This punch trims leg ends from 1 mm mild steel strip, one in each die and 12 a year. Take u against the feed from the station's centre, v from the strip's centre line to the front, and depth from the hard plate it hangs against. Its outline is (-40, 50), (-12, 50), (-6, 44), (-6, 34), (6, 34), (6, 44), (14, 52), (14, 64), (-40, 64), with 1 mm corners, and it passes windows of that size in a 30 mm plate and a stripper. M6 screws come through the hard plate at (-19, 56) and (7, 56). At the bottom of the stroke the die face is at depth 85, and the edge must be 1 mm into the die. The strip ends at v = 55.4 at most, so the 20 kN cut is one-sided and pushes the punch outwards; the die has a wall at v = 64.00. Pulling off the strip takes 2.8 kN.

One outline over the whole length suits wire erosion: D2 is milled roughly, drilled and tapped, hardened to 60 HRC, then cut to shape. The section is 0.015 mm inside the outline all round, so it slides in its windows.

The cutting face is at 86, for 1 mm of entry. Because the cut is one-sided, the outer 6 mm of the section runs on as a heel to 90. When the edge touches the strip, the heel is already 3 mm into the die, 1 mm of that at full width, and its back at v = 63.985 leans on the wall with 0.015 mm to spare. A slight taper over the last 2 mm leads it in. The heel starts at v = 58, so it passes the strip's edge by 2.6 mm.

Two M6 threads, 16 deep, hold the punch up. The stripping pull is 2,800 / (2 x 20.1) = 70 MPa in the screws. Cutting force goes straight up into the hard plate.

The model, in CadQuery:

```python
"""Front trim punch. In the brief's terms, x = u - 10, y = -v and z = -depth."""

import cadquery as cq


def around(centres, spots):
    return [(cx + x, cy + y) for cx, cy in centres for x, y in spots]


def rect(x0, x1, y0, y1):
    return [(x0, y0), (x1, y0), (x1, y1), (x0, y1)]


def twin(points):
    return [(x, -y) for x, y in reversed(points)]


PITCH_OF = {6: 1, 8: 1.25, 10: 1.5, 12: 1.75}
CORE = {6: 5, 8: 6.8, 10: 8.5, 12: 10.2}
FIT = 0.03
BASE_T = 40
PARALLEL_H = 120
LOWER_T = 60
DAYLIGHT = 190
TRAVEL = 25  # from resting on the stripper springs to closed
Z_PARALLEL = BASE_T + PARALLEL_H
Z_LOWER = Z_PARALLEL + LOWER_T
Z_UPPER = Z_LOWER + DAYLIGHT
PITCH = 50
GAP = 12
BLANK = 100
X_PIERCE = 115
X_TRIM = X_PIERCE - 2.5 * PITCH
ENTRY = 1
PUNCH_R = 1
NOTCH_END = 36
OVERLAP = 2
LEG_CORNER, TRIM_END, TRIM_BACK, TRIM_HEEL_W, TRIM_HEEL_H = 6, -40, 64, 6, 4
TRIM = around([(X_TRIM, 0)], [
    (TRIM_END, BLANK / 2), (-GAP / 2 - LEG_CORNER, BLANK / 2), (-GAP / 2, BLANK / 2 - LEG_CORNER), (-GAP / 2, NOTCH_END - OVERLAP),
    (GAP / 2, NOTCH_END - OVERLAP), (GAP / 2, BLANK / 2 - LEG_CORNER), (GAP / 2 + LEG_CORNER + OVERLAP, BLANK / 2 + OVERLAP),
    (GAP / 2 + LEG_CORNER + OVERLAP, TRIM_BACK), (TRIM_END, TRIM_BACK)])
DIE_BACKING_T = 18
DIE_T = 42
PUNCH_BACKING_T = 20
FACE_H = DIE_BACKING_T + DIE_T
Z_FACE = Z_LOWER + FACE_H
Z_HEADS = Z_UPPER - PUNCH_BACKING_T
PUNCH_L = Z_HEADS - Z_FACE - TRAVEL + ENTRY
TRIM_SCREWS = [(-29, 56), (-3, 56)]
PUNCH_THREAD = 16


def holes(spots, d, z, depth):
    """Upright holes from level z: upward, or downward if the depth is negative."""
    return cq.Workplane("XY", origin=(0, 0, z)).pushPoints(spots).circle(d / 2).extrude(depth)


def tapped(body, spots, m, z, depth):
    """Blind threads, drilled three pitches deeper."""
    drilled = depth + 3 * PITCH_OF[m] * depth / abs(depth)
    return body.cut(holes(spots, m, z, depth)).cut(holes(spots, CORE[m], z, drilled))


def shaped_punch(points, screws, length=PUNCH_L):
    """A punch that hangs from z = 0 on M6 screws."""
    body = (
        cq.Workplane("XY")
        .polyline(points).close()
        .offset2D(-FIT / 2, "intersection")
        .extrude(-length)
        .edges("|Z").fillet(PUNCH_R - FIT / 2)
    )
    return tapped(body, screws, 6, 0, -PUNCH_THREAD)


def heel_cuts(side):
    """Sections across x that leave a trim punch its heel, with a lead-in on the back."""
    front, back, low = TRIM_BACK - TRIM_HEEL_W, TRIM_BACK - FIT / 2, -PUNCH_L - TRIM_HEEL_H
    step = rect(0, front, low - 3, -PUNCH_L)
    lead = [(back - 1, low - 2), (back + 3, low - 2), (back + 3, low + 6), (back + 1, low + 6)]
    return [[(side * y, z) for y, z in points] for points in (step, lead)]


side = -1

part = shaped_punch(twin(TRIM), twin(TRIM_SCREWS), PUNCH_L + TRIM_HEEL_H)
for points in heel_cuts(side):
    part = part.cut(
        cq.Workplane("YZ")
        .polyline(points).close()
        .extrude(2 * PITCH, both=True)
        .edges("|X").fillet(PUNCH_R)
    )

result = part
```
